A link for a light robot arm: it straddles a servo, swings with the servo's horn and passes the motion on. Datum: the joint axis and the joint's middle plane (mm).

- On one side a round horn's face lies 26 from the plane. Four 2.9 mm tapping screws on a 16.5 circle hold it, and its centre screw, head 5.6 across, is driven from outside.
- On the other side a flanged bearing, 8 across and 4 wide, is pressed in from inside. Its 9.5 flange lies between 25.1 and 26 from the plane.
- Horn and bearing may change sides.
- The far end bolts flat to the next link with two M3 screws, 16.5 apart. Their heads, 2.4 high, may face the servo.
- Between horn and bearing, the servo's mount reaches 40 from the axis where the far end swings past it.
- A surface lies 14.5 below the axis.
- Torque 1.3 N m.
- Indoors. Three per arm, 3,000 a year.

Horn and bearing faces 52 mm apart, joined round a swinging mount, call for a U. I bend it from 2 mm aluminium 5052, which keeps the arm light and needs no tool of its own. Outside it is 56 mm wide.

The web's outer face lies 45.5 mm from the axis. That leaves 43.5 mm inside, so a 2.4 mm screw head still clears the 40 mm sweep by 1.1 mm.

The legs are 24 mm broad with round ends about the axis. Their 12 mm radius passes the surface 14.5 mm below. The full 1.3 N m bends one leg on edge: across its holes, 1300 / 111 mm³ gives 12 MPa.

Both legs have the same holes, an 8 mm seat ringed by four of 3.2 mm, so horn and bearing can change sides. The seats are reamed in line for the bearing's press fit, and the same hole gives access to the horn's centre screw. The web repeats the pattern.

The model, in CadQuery:

```python
"""U bracket. Joint axis along y; the web lies at z = U_REACH."""

import cadquery as cq

M3_CLEAR = 3.2
BEARING_D = 8
BEARING_SEAT = BEARING_D - 0.005  # reamed; the anodising closes it by 0.01, to N7
SHEET = 2
BEND_R = SHEET  # the tightest bend that the sheet bears
HUB_HOLE, PCD = 8, 16.5  # the bracket pattern: a large hole ringed by four small ones
U_WIDTH, U_BREADTH, U_REACH = 56, 24, 45.5  # reach: axis to the outside of the web


def hole_pattern(hub=HUB_HOLE):
    """The bracket pattern."""
    return cq.Sketch().circle(hub / 2).parray(PCD / 2, 0, 360, 4).circle(M3_CLEAR / 2).reset()


inside = (
    cq.Workplane("XY", origin=(0, 0, U_REACH - SHEET))
    .box(2 * U_BREADTH, U_WIDTH - 2 * SHEET, 2 * U_REACH, centered=(True, True, False))
    .translate((0, 0, -2 * U_REACH))
    .edges("|X and >Z")
    .fillet(BEND_R)
)

bracket = (
    cq.Workplane("XY")
    .box(U_BREADTH, U_WIDTH, U_REACH, centered=(True, True, False))
    .edges("|X and >Z")
    .fillet(BEND_R + SHEET)
    .union(cq.Workplane("XZ").circle(U_BREADTH / 2).extrude(U_WIDTH / 2, both=True))
    .cut(inside)
    .cut(cq.Workplane("XZ").placeSketch(hole_pattern(BEARING_SEAT)).extrude(U_WIDTH, both=True))
    .cut(cq.Workplane("XY", origin=(0, 0, U_REACH)).placeSketch(hole_pattern()).extrude(-SHEET))
)

result = bracket
```
